Design the main shell over a mower's 550 mm blade. Heights are from the blade's edge plane, the rest from its axis.

- The belt housing, carrying engine and generator, stands at height 40 on six M8 bolts: 158 each side, at 98 ahead, 72 and 222 behind.
- Four 8 mm hanger lugs, feet 48 long, stand on top: 254.5 each side, 219 ahead and 102 behind. Everything hung on them weighs about 43 kg.
- Belt, pulleys (the second 227 behind) and three engine bolts on a 203 circle, one straight ahead, with 21 mm washers, must be reachable from below; a removable guard shuts that access.
- Separate walls close front and rear.
- Fixed parts begin 293 each side. At full lift, rails start 278 out at height 41, and the front tube between them crosses over the shell at height 51, 410 to 440 ahead.
- ISO 5395: sides at least 3 below the blade.
- Stones, wet grass. 600 a year; no large press.

Without a press for a drawn shell, this is a channel bent from 3 mm S235. Inside it is 560 wide, 5 clear of the blade tip on each side. Outside it is 566, which leaves 10 to the fixed parts. The skirts go down 50 from the top, 10 below the blade.

The top edges are 15 mm shoulders at 45 degrees. A square corner would come within 2 of the rails at full lift; the shoulder makes that about 9.

A 204 × 384 hatch opens the belt drive from below. The engine washers reach 98.4 from the middle, inside its half width of 102. Six 8.7 holes round it take clinch nuts for the guard, so nobody has to hold a nut above the deck.

The shell is 745 long and runs 173 past the blade tip in front. Whether 3 mm stops a thrown stone has to be shown by test.

CAD program (OpenSCAD, mm):

```openscad
/*
Deck. Origin: on the top face, 40 above the blade's edge plane and 22 behind its axis; y points forward.

CUT_HEIGHT and DECK_TOP are heights above the ground.
*/

$fn = 96;
eps = 0.01;

SIDES = [-1, 1];
CLEAR_8 = 9;  // ISO 273 clearance hole
CLINCH_HOLE = 8.7;
CUT_HEIGHT = 110;
DECK_T = 3;
DECK_TOP = 150;  // fully raised it stays 11 under the front tube
DECK_SHOULDER = 15;
DECK_SKIRT = DECK_TOP - CUT_HEIGHT + 10;  // skirts and rear wall reach 10 below the blade; ISO 5395 asks for 3
BLADE_D = 550;
BLADE_GAP = 5;
DECK_HALF = BLADE_D / 2 + BLADE_GAP + DECK_T;
DECK_REAR = -275;
DECK_FRONT = 470;
HATCH_Y = -54;  // belt, pulleys and the bolts of engine and generator are reached through it
HATCH_W = 204;
HATCH_L = 384;
HATCH_R = 15;
GUARD_BOLTS = [for (s = SIDES, v = [-180, 0, 180]) [s * 120, HATCH_Y + v]];
HOUSING_BOLT_X = 158;
HOUSING_BOLT_YS = [-200, -50, 120];


// The area so far inside the deck's outer face, running on below the skirts' edges.
module deck_section(inset = 0) {
    slant = inset * tan(45 / 2);
    half = [
        [DECK_HALF - DECK_SHOULDER - slant, -inset],
        [DECK_HALF - inset, -DECK_SHOULDER - slant],
        [DECK_HALF - inset, -2 * DECK_SKIRT]
    ];
    polygon([
        for (i = [2, 1, 0]) [-half[i].x, half[i].y],
        for (p = half) p
    ]);
}

// The section of the bent sheet, with an inner bend radius of DECK_T.
module folded() {
    intersection() {
        difference() {
            offset(r = 2 * DECK_T) deck_section(2 * DECK_T);
            offset(r = DECK_T) deck_section(2 * DECK_T);
        }
        translate([-DECK_HALF - 1, -DECK_SKIRT])
            square([2 * DECK_HALF + 2, DECK_SKIRT + 1]);
    }
}

module openings() {
    translate([0, HATCH_Y])
        offset(r = HATCH_R)
            square([HATCH_W - 2 * HATCH_R, HATCH_L - 2 * HATCH_R], center = true);
    for (p = GUARD_BOLTS)
        translate(p) circle(d = CLINCH_HOLE);
    for (s = SIDES, y = HOUSING_BOLT_YS)
        translate([s * HOUSING_BOLT_X, y]) circle(d = CLEAR_8);
}

module deck() {
    difference() {
        translate([0, DECK_FRONT, 0])
            rotate([90, 0, 0])
                linear_extrude(height = DECK_FRONT - DECK_REAR)
                    folded();
        translate([0, 0, -DECK_T - eps])
            linear_extrude(height = DECK_T + 2 * eps)
                openings();
    }
}

deck();
```
